This tube is the middle of a quadcopter's hanging body and holds the battery. Datum: centre of its lower mouth, heights upwards.

- Hub: a 78 mm round face at +94. Four M3 rods on a 35 mm radius, at 45° to the back, come down to +83; each ends in a lock nut that can't be reached later.
- Battery: 50 mm across, 25 mm deep, 145 mm tall, 380 g, from -90 to +55. It has to stay in when the cup is off. Two 16 mm straps are available, and 5.5 mm of squeezed foam goes on top.
- Cup: a spigot of 74.2 mm outside and 65.8 mm inside enters 12 mm. Its grooves take four lugs, 2.5 mm high and 12° long, from +2; each starts in line with a rod and runs anticlockwise, seen from above. An M3 lock screw sits at the back at +6.5.
- Arming socket: at the back, centred at +72.5, facing out. Upright flange 42 x 16 x 3 mm, body 21 x 10.5 mm.

The cup may pass up 5.6 N m. 10 a year.

Printing lets tube, battery tray and socket mount be one PETG piece. The wall is 1.6 mm on 78 mm; 5.6 N m stresses the plain wall by only about 0.8 MPa.

The tray is a flat back with a 10 mm lip at each side. It hangs 67 mm below the mouth, so both straps hold the battery with the cup off. At 54.7 mm wide it passes the cup's spigot. Two ribs stiffen it, and the straps thread through them. A shelf at +60.4 stops the battery through its foam.

Each rod has a boss 11 mm wide under the hub. Its lock nut slides in from inside and bears upwards on 6 mm of plastic, held against turning.

The arming socket's flange slides down a groove from the top, which the hub then closes, so it needs no screws. The bayonet lugs stand 2.5 mm in from the bore. The tube prints with its hub end on the bed, so bosses and tray rise from it.

The part in build123d (millimetres):

```python
"""Tube. Its origin is the middle of its lower mouth; the constants ending in _Z count from a level 128 mm above that."""

from math import cos, radians, sin
from build123d import *

ARMS = 4
PLAY = 0.5  # a printed hole or pocket is so much wider than what goes into it
GABLE = 3.5  # bevels the end of a window in a round wall, so that the printer's bridge is short
M3 = 3
M3_PRINTED, HEAD_HOLE_D = M3 + PLAY, 6.2
NUT_AF = 5.5
LOCK_NUT_H = 4
NUT_POCKET_AF = NUT_AF + 0.2  # holds an M3 nut, 6 across corners, against turning
BOSS_D = 8
LEAD_IN = 0.4
BODY_R = 39
WALL = 1.6
BORE_R = BODY_R - WALL
ROD_R = 35
HUB_Z = -34
TUBE_Z = -128
VENT_D, VENT_ANGLE, VENT_Z = 3, -40, -102
TUBE_BOSS_W, TUBE_BOSS_L, ANCHOR_Z = 11, 10, HUB_Z - 6  # each rod's lowest nut bears under a boss
CUP_Z = -228
CUP_FLOOR = 2.4
SLIP = 0.3
BAYONET_Z = TUBE_Z + 2
BAYONET_H = 2.5
BAYONET_DEPTH = 2.5
BAYONET_ARC = 12
LOCK_Z, LOCK_SEAT = TUBE_Z + 6.5, BODY_R - 3.2  # at the back; the screw's head lies flush in the tube's wall and keys it
BATTERY = (50, 25, 145)
PAD_D = 24
PAD_T = 8
LANDING_PAD_T = 10
PAD_SQUEEZE = 2.5
BATTERY_Z = CUP_Z + CUP_FLOOR + LANDING_PAD_T - PAD_SQUEEZE
BATTERY_TOP = BATTERY_Z + BATTERY[2]
SHELF_Z = BATTERY_TOP + PAD_T - PAD_SQUEEZE
TRAY_Z, TRAY_PLAY, TRAY_LIP, WING_Z = -195, 0.75, 10, -112
TRAY_W, TRAY_BACK = BATTERY[0] + 2 * (TRAY_PLAY + WALL), BATTERY[1] / 2 + WALL
RIB_H, HAUNCH = 5, 6.5
STRAP_W = 16
STRAP_T = 1.2
STRAPS_Z = (-144.5, -189)
XT90 = (21, 10.5)
ARMING_FLANGE = (42, 16, 3)
ARMING_FLANGE_SUNK = 2.7
ARMING_Z = HUB_Z - PLAY - ARMING_FLANGE[0] / 2
UP = (Align.CENTER, Align.CENTER, Align.MIN)
DOWN = (Align.CENTER, Align.CENTER, Align.MAX)


def polar(radius, angle):
    return radius * cos(radians(angle)), radius * sin(radians(angle))


def rod_places():
    return PolarLocations(ROD_R, ARMS, start_angle=45)


def radial(angle, radius, height):
    """A plane that faces away from the body's axis."""
    return Plane((*polar(radius, angle), height), x_dir=(*polar(1, angle + 90), 0), z_dir=(*polar(1, angle), 0))


def lead_in(d, facing=1):
    """Chamfers the mouth of a hole at each current location; the mouth faces up (1) or down (-1)."""
    Cone(d / 2, d / 2 + LEAD_IN, LEAD_IN, rotation=(90 - 90 * facing, 0, 0), align=DOWN, mode=Mode.SUBTRACT)


def body_section(boss_w=BOSS_D):
    """The body's wall with a boss for each tie rod."""
    with BuildSketch() as section:
        Circle(BODY_R)
        Circle(BORE_R, mode=Mode.SUBTRACT)
        with PolarLocations(ROD_R + boss_w / 2, ARMS, start_angle=45):
            SlotCenterToCenter(boss_w, boss_w)
        Circle(BODY_R, mode=Mode.INTERSECT)
        with rod_places():
            Circle(M3_PRINTED / 2, mode=Mode.SUBTRACT)
    return section.sketch


def bayonet(play, arc, start, rise=0):
    """The four bayonet lugs, or with play their grooves; heights from the tube's mouth."""
    inner, low = BORE_R - BAYONET_DEPTH - play, BAYONET_Z - TUBE_Z - play
    high, reach = BAYONET_Z - TUBE_Z + BAYONET_H + rise, BAYONET_DEPTH + play + 0.5
    with BuildPart() as lug:
        with BuildSketch(Plane.XZ.rotated((0, 0, start))):
            Polygon((inner, low), (inner + reach, low), (inner + reach, high + reach), (inner, high), align=None)
        revolve(axis=Axis.Z, revolution_arc=arc)
    return [lug.part.rotate(Axis.Z, 45 + 90 * k) for k in range(ARMS)]


def battery_tray():
    """Hangs in the tube and reaches down into the cup; heights from the tube's mouth"""
    top, shelf, face = HUB_Z - TUBE_Z, SHELF_Z - TUBE_Z, BATTERY[1] / 2
    on_edge, under_edge = (Align.CENTER, Align.MIN), (Align.CENTER, Align.MAX)
    with BuildPart() as tray:
        # A flat back with a lip at each side and two ribs behind
        with BuildSketch(Plane.XY.offset(top)):
            with Locations((0, face)):
                Rectangle(TRAY_W, WALL, align=on_edge)
                with GridLocations(TRAY_W - WALL, 0, 2, 1):
                    Rectangle(WALL, TRAY_LIP, align=under_edge)
                with GridLocations(PAD_D, 0, 2, 1):
                    Rectangle(WALL, WALL + RIB_H, align=on_edge)
        extrude(amount=TRAY_Z - HUB_Z)
        chamfer(tray.faces().sort_by(Axis.Z)[0].edges().group_by(Axis.Y)[0], TRAY_LIP / 2)
        # Above the cup's spigot the back runs out to the wall
        with BuildSketch(Plane.XY.offset(top)):
            with Locations((0, face)):
                Rectangle(2 * BODY_R, WALL, align=on_edge)
            Circle(BORE_R + WALL / 2, mode=Mode.INTERSECT)
        extrude(amount=WING_Z - HUB_Z)
        # The shelf stops the battery, and the arming socket's leads pass over it
        with Locations((0, TRAY_BACK, shelf)):
            Box(PAD_D + WALL, TRAY_BACK + PAD_D / 2, top - shelf, align=(Align.CENTER, Align.MAX, Align.MIN))
        with BuildSketch(Plane.XZ.offset(-TRAY_BACK)) as duct:
            with Locations((0, shelf + WALL)):
                Rectangle(PAD_D - WALL, top, align=on_edge)
            chamfer(duct.vertices().group_by(Axis.Y)[0], HAUNCH)
        extrude(amount=BODY_R, mode=Mode.SUBTRACT)
        # The straps are threaded through the ribs
        with Locations(*[(0, TRAY_BACK, z - TUBE_Z - PLAY) for z in STRAPS_Z]):
            Box(TRAY_W, STRAP_T + PLAY, STRAP_W + 2 * PLAY, align=(*on_edge, Align.MIN), mode=Mode.SUBTRACT)
    return tray.part


section, tray, height = body_section(TUBE_BOSS_W), battery_tray(), HUB_Z - TUBE_Z
lugs = bayonet(0, BAYONET_ARC, 0)
length, width, thick = ARMING_FLANGE[0] + PLAY, *(size + 2 * SLIP for size in ARMING_FLANGE[1:])
groove_y = BODY_R - ARMING_FLANGE_SUNK + SLIP - thick
from_rim = (Align.CENTER, Align.MIN, Align.MAX)
with BuildPart() as tube:
    Cylinder(BODY_R, height, align=UP)
    Cylinder(BORE_R, height, align=UP, mode=Mode.SUBTRACT)
    chamfer(tube.edges().group_by(Axis.Z)[0].sort_by(SortBy.RADIUS)[0], 0.5)
    with BuildSketch(Plane.XY.offset(height)):
        add(section)
    extrude(amount=-TUBE_BOSS_L)
    add(tray)
    add(lugs)
    # Each rod's nut slides in under its boss from the inside
    with BuildSketch(Plane.XY.offset(ANCHOR_Z - TUBE_Z)):
        with rod_places():
            RegularPolygon(NUT_POCKET_AF / 2, 6, major_radius=False, rotation=30)
            Rectangle(TUBE_BOSS_W, NUT_POCKET_AF / cos(radians(30)), align=(Align.MAX, Align.CENTER))
    extrude(amount=-LOCK_NUT_H - PLAY, mode=Mode.SUBTRACT)
    # The arming socket's flange slides down a groove, which the hub closes
    with BuildSketch(Plane.XY.offset(height)):
        with Locations((0, groove_y - WALL)):
            Rectangle(width + 2 * WALL, BODY_R, align=from_rim[:2])
        Circle(BORE_R + WALL / 2, mode=Mode.INTERSECT)
    extrude(amount=-length - WALL)
    with Locations((0, groove_y, height)):
        Box(width, thick, length, align=from_rim, mode=Mode.SUBTRACT)
    with BuildSketch(radial(90, groove_y - 2 * WALL, height)) as window:
        Rectangle(XT90[1] + 2 * SLIP, HUB_Z - ARMING_Z + XT90[0] / 2 + GABLE, align=(Align.CENTER, Align.MAX))
        chamfer(window.vertices().group_by(Axis.Y)[0], GABLE)
    extrude(amount=BODY_R, mode=Mode.SUBTRACT)
    with Locations((0, groove_y + thick / 2, height)):
        Wedge(width, LEAD_IN, thick, -LEAD_IN, -LEAD_IN, width + LEAD_IN, thick + LEAD_IN, rotation=(90, 0, 0),
              align=(Align.CENTER, Align.MAX, Align.CENTER), mode=Mode.SUBTRACT)
    with Locations((0, 0, height)):
        with rod_places():
            lead_in(M3_PRINTED)
    with Locations(radial(90, LOCK_SEAT, LOCK_Z - TUBE_Z)):
        Cylinder(HEAD_HOLE_D / 2, BOSS_D, align=UP, mode=Mode.SUBTRACT)
    with Locations(radial(VENT_ANGLE, BORE_R, VENT_Z - TUBE_Z)):
        Cylinder(VENT_D / 2, BOSS_D, mode=Mode.SUBTRACT)

result = tube.part
```
